This gear drives the hollow input shaft of a robot's waist reducer. Heights are from the shaft's end face, upward.

- Shaft: 86 mm outside, 56 mm bore, with six M5 threads on a 71 mm circle. The reducer's fixed face lies 8 mm below the shaft's end.
- A fixed steel sleeve of 50 mm diameter stands up through the middle.
- Mating pinion: 25 teeth, module 1.5, 20° pressure angle, on a centre distance of 93.75 mm. Its teeth span from 4 mm below to 15 mm above the datum.
- Torque on this gear: 68 N m at peak, in both directions, at up to 750 rpm.
- Room: 160 mm diameter, with a roof 24 mm up. It is filled with grease.
- Low play matters, since the axis positions a tool.
- 500 are needed each year.

The centre distance settles the teeth: 2 × 93.75 / 1.5 − 25 = 100, so the tip diameter is 153 mm and fits the room.

The tangential tooth force is 68 N m / 75 mm ≈ 910 N. On a 16 mm face, contact pressure against the small pinion comes to about 650 MPa, too much for soft steel over a long life. So the gear is 16MnCr5, hobbed and case-hardened. The teeth are thinned by only 0.06 mm, to keep the play low.

A recess of 86 mm, 2 mm deep, centres it on the shaft. This pilot is ground after hardening, because any runout there would show as changing play. Above it the bore is 52 mm, which clears the fixed sleeve by 1 mm all round. Six plain 5.5 mm holes take the screws, whose heads stand on the top face: 14 mm of gear and 5 mm of head stay below the roof.

The part in build123d (millimetres):

```python
"""Centre gear. Its lower face is at z = 0, 2 mm below the shaft's end face."""

import math
from typing import NamedTuple
from build123d import *

WAYS = {"+X": (1, 0, 0), "-X": (-1, 0, 0), "+Y": (0, 1, 0), "-Y": (0, -1, 0), "+Z": (0, 0, 1), "-Z": (0, 0, -1)}


def on(way, x=0, y=0, z=0, turn=0):
    """A place whose z looks that way, turned about it."""
    return Plane((x, y, z), (0, 1, 0) if "X" in way else (1, 0, 0), WAYS[way]).location * Rot(0, 0, turn)


def polar(radius, angle):
    return radius * math.cos(math.radians(angle)), radius * math.sin(math.radians(angle))


def ring(circle, count, start=0):
    return tuple(polar(circle / 2, start + 360 * k / count) for k in range(count))


class Screws(NamedTuple):
    """A set of screws. The seat lies where the threads begin, and looks toward the heads."""
    name: str
    seat: Location
    points: tuple
    d: int
    length: int
    grip: float
    sink: float = 0  # depth of the counterbores
    through: float = 0  # thickness of the tapped wall, where the holes pass through it
    standard: str = "ISO4762"


CLEAR = {3: 3.4, 4: 4.5, 5: 5.5, 6: 6.6, 8: 9, 10: 11, 12: 13.5}
SINK = {3: 6.5, 4: 8, 5: 10, 6: 11, 8: 14.5, 10: 17.5, 12: 20}
LEAD_IN = 0.5
BASE_TOP = 147
WAIST_HIGH = 62
WAIST_PILOT = 3
WAIST_INPUT = 86
SLEEVE_D = 50
MODULE = 1.5
GEAR_TEETH = 100
GEAR_WIDE = 16
BACKLASH = 0.06
TURRET_Z = BASE_TOP - 2 * WAIST_PILOT + WAIST_HIGH
GEAR_Z = 9
BASE = Location()
TURRET = Pos(0, 0, TURRET_Z)
J1_GEAR = TURRET * on("+Z", 0, 0, GEAR_Z, 180 / GEAR_TEETH)
GEAR_SCREWS = Screws("Centre gear screw", J1_GEAR * Pos(0, 0, 2), ring(71, 6), 5, 20, GEAR_WIDE - 2)


def spots(screws, frame=BASE, up=0):
    """Each screw's place as seen from a piece's frame."""
    return [frame.inverse() * screws.seat * Pos(x, y, up) for x, y in screws.points]


def broken(profile, size=LEAD_IN, where=lambda r, z: r):
    """A turned profile, listed anticlockwise, with its square outer corners chamfered."""
    out = []
    for before, corner, after in zip(profile[-1:] + profile[:-1], profile, profile[1:] + profile[:1]):
        a, b = Vector(corner) - Vector(before), Vector(after) - Vector(corner)
        if size and where(*corner) and a.normalized().cross(b.normalized()).Z > 0.999 and min(a.length, b.length) > 2.4 * size:
            out += [tuple(Vector(corner) + way.normalized() * size)[:2] for way in (-a, b)]
        else:
            out.append(corner)
    return out


def turned(profile, size=LEAD_IN):
    """The round body of a profile of (radius, height) points."""
    with BuildPart() as body:
        with BuildSketch(Plane.XZ):
            Polygon(*broken(list(profile), size), align=None)
        revolve(axis=Axis.Z)
    return body.part


def cut(body, *places):
    with Locations(*places):
        add(body, mode=Mode.SUBTRACT)


def clear(frame, *sets):
    """Clearance holes, with their counterbores."""
    for screws in sets:
        r, wide, top = CLEAR[screws.d] / 2, SINK[screws.d] / 2, screws.grip + screws.sink
        head = [(wide, screws.grip), (wide, top)] if screws.sink else []
        cut(turned([(0, 0), (r, 0), (r, screws.grip), *head, (0, top)], 0), *spots(screws, frame))


def stepped(outside, inside):
    """A profile from the outer and the inner steps, each listed from below as start, radius, end, radius, end ..."""
    walls = [[(r, z) for k, r in enumerate(steps[1::2]) for z in steps[2 * k:2 * k + 3:2]] for steps in (outside, inside)]
    return walls[0] + walls[1][::-1]


GEAR_PROFILE = stepped((0, MODULE * (GEAR_TEETH + 2) / 2, GEAR_WIDE), (0, WAIST_INPUT / 2, 2, SLEEVE_D / 2 + 1, GEAR_WIDE))


def involute(teeth, turn=0):
    """A spur gear's outline: 20 degrees, with the middle of a tooth at the angle turn."""
    r, pressure = MODULE * teeth / 2, math.radians(20)
    base, root, tip = r * math.cos(pressure), r - 1.25 * MODULE, r + MODULE + 0.05

    def half(radius):
        slope = math.acos(min(base / radius, 1))
        return math.degrees((math.pi * MODULE / 2 - BACKLASH) / (2 * r) + math.tan(pressure) - pressure - math.tan(slope) + slope)

    with BuildSketch() as gear:
        with BuildLine():
            for k in range(teeth):
                middle = turn + 360 * k / teeth
                rise, fall = ([polar(radius, middle + side * half(radius)) for radius in (root, r, tip)] for side in (-1, 1))
                add([Edge.make_three_point_arc(*rise), Edge.make_line(rise[2], fall[2]), Edge.make_three_point_arc(*fall[::-1]),
                     Edge.make_line(fall[0], polar(root, middle + 360 / teeth - half(root)))])
        make_face()
    return gear.sketch


with BuildPart() as gear:
    add(turned(GEAR_PROFILE, 0))
    extrude(involute(GEAR_TEETH), GEAR_WIDE, dir=(0, 0, 1), mode=Mode.INTERSECT)
    clear(J1_GEAR, GEAR_SCREWS)

result = gear.part
```
